- Holds one end of a fixed gear pin in a glass-filled nylon housing. Each servo has two, one at each end of the pin: 40,000 a year.
- Pin: hardened steel, 1.99 across, 0.15 chamfer. It reaches at least 1.7 into the bush from its open face, which is the datum.
- Housing: a round boss 6.0 across, which ends 0.2 short of the bush's open face, with a blind seat moulded to suit, 1.6 deep. At least 0.8 of plastic must remain round it.
- Load: up to 140 N sideways from the pin at stall. Keep the pressure on the plastic under 30 MPa.
- A gear turns 0.1 away from the open face and may touch it.
- At one end the pin is found blind, as the cover is lowered.

Straight in the plastic, the pin would press with 140 / (2 x 1.35) = 52 MPa. A bush 4.0 across brings that down to 140 / (4 x 1.3) = 27 MPa and leaves 1.0 of boss round it. It is 1.8 long, of which 0.2 stands out of the boss, and a 0.3 chamfer at the inner end leads it into its seat.

Brass turns quickly from bar, and a gear can rub on its face without harm. The outside is knurled, so that it bites into a seat moulded 0.04 smaller and can't turn or creep out.

The bore is reamed to 2.0, which leaves 0.01 for the pin to slide in. Its mouth is countersunk to 2.6. With the pin's own chamfer, that catches a pin about 0.4 off centre when the cover comes down blind. A flat ring 0.7 wide remains outside the countersink for the gear to run against.

CAD program (FreeCAD, mm):

```python
"""Pin bush. Its inner end lies on z = 0, and its open face, the datum, on z = 1.8. The knurl isn't drawn."""

import FreeCAD as App
import Part
from FreeCAD import Vector

BUSH_BORE = 2.0
BUSH_D = 4.0
BUSH_L = 1.8
BUSH_LEAD = 0.3

bush = Part.makeCylinder(BUSH_D / 2, BUSH_L)
bush = bush.makeChamfer(BUSH_LEAD, [e for e in bush.Edges if e.CenterOfMass.z < 0.001])
bush = bush.cut(Part.makeCylinder(BUSH_BORE / 2, BUSH_L))
bush = bush.cut(Part.makeCone(BUSH_BORE / 2, BUSH_BORE / 2 + BUSH_LEAD, BUSH_LEAD, Vector(0, 0, BUSH_L - BUSH_LEAD)))

result = bush
Part.show(result)
```
